A cleaner presses this part with a thumb to release the lid of a disinfection robot; 200 a year are made. It rides on the end of a stainless arm, 16 mm wide and 2 mm thick, that slides 5 mm inward, to a fixed stop, against a spring of up to 8.5 N. Seen from outside, it shows in an opening 48 mm wide whose rounded top lies 11 mm above the button's centre; the opening is open below, so the lid can lift away. The arm's middle is 11 mm left of that centre and 5.5 mm below it. The lid's outer face stands 5.5 mm beyond the arm's tip. Expect wet gloves and disinfectant on the surface.

An off-centre pocket in a small rounded block is easy to print and awkward to machine, and 200 a year would not repay a mould. So the button is printed in PA12 powder and painted.

Its face is 46 by 20 mm with 7 mm corners, large enough for a gloved thumb, and keeps 1 mm clear of the opening at both sides and above. The front edge is rounded by 1 mm.

The block is 14 mm deep. The arm enters a pocket 10 mm deep from behind, with 0.15 mm on each side for adhesive. That leaves a 4 mm front wall, which puts the face 1.5 mm below the lid's surface, so something flat that leans on the lid does not open it.

While the arm slides, a press at the centre acts 11 mm beside the arm's middle and twists the joint with only 8.5 × 11 = 94 N mm. Once the arm is at its stop, the thumb's whole push counts: 50 N at the far end of the face, 11 + 23 = 34 mm from the arm's middle, makes 50 × 34 = 1700 N mm. The adhesive on the arm's two broad faces, 16 by 10 mm each, has a polar moment of 2 × 4750 mm⁴ and its corners lie 9.4 mm out, so it bears 1700 × 9.4 / 9500 = 1.7 MPa in shear. Epoxy on roughened PA12 and steel carries that.

The part in build123d (millimetres):

```python
"""Latch button, drawn lying on its back: the origin is the middle of its face, x points right and y up as seen from outside, and z points out of the lid."""

from build123d import *

THUMB_AT = (95, 706)
THUMB = (46, 20, 14)
THUMB_R = 7
THUMB_SOCKET = 10
BOND = 0.15  # room for adhesive on each side of the arm
YOKE_TOP = 704
LATCH_ARM_X = 84
LATCH_ARM_W = 16
SHOULDER_SCREW = (5.5, 2.5, 6)
SHEET_T = 2
UP = (Align.CENTER, Align.CENTER, Align.MIN)
YOKE_UNDER = YOKE_TOP - SHEET_T
LATCH_Z = YOKE_UNDER - SHOULDER_SCREW[1]

with BuildPart() as button:
    with BuildSketch():
        RectangleRounded(*THUMB[:2], THUMB_R)
    extrude(amount=-THUMB[2])
    fillet(button.faces().sort_by(Axis.Z)[-1].edges(), 1)
    with Locations((LATCH_ARM_X - THUMB_AT[0], LATCH_Z + SHEET_T / 2 - THUMB_AT[1], -THUMB[2])):  # socket for the slide's arm
        Box(LATCH_ARM_W + 2 * BOND, SHEET_T + 2 * BOND, THUMB_SOCKET, align=UP, mode=Mode.SUBTRACT)

result = button.part
```
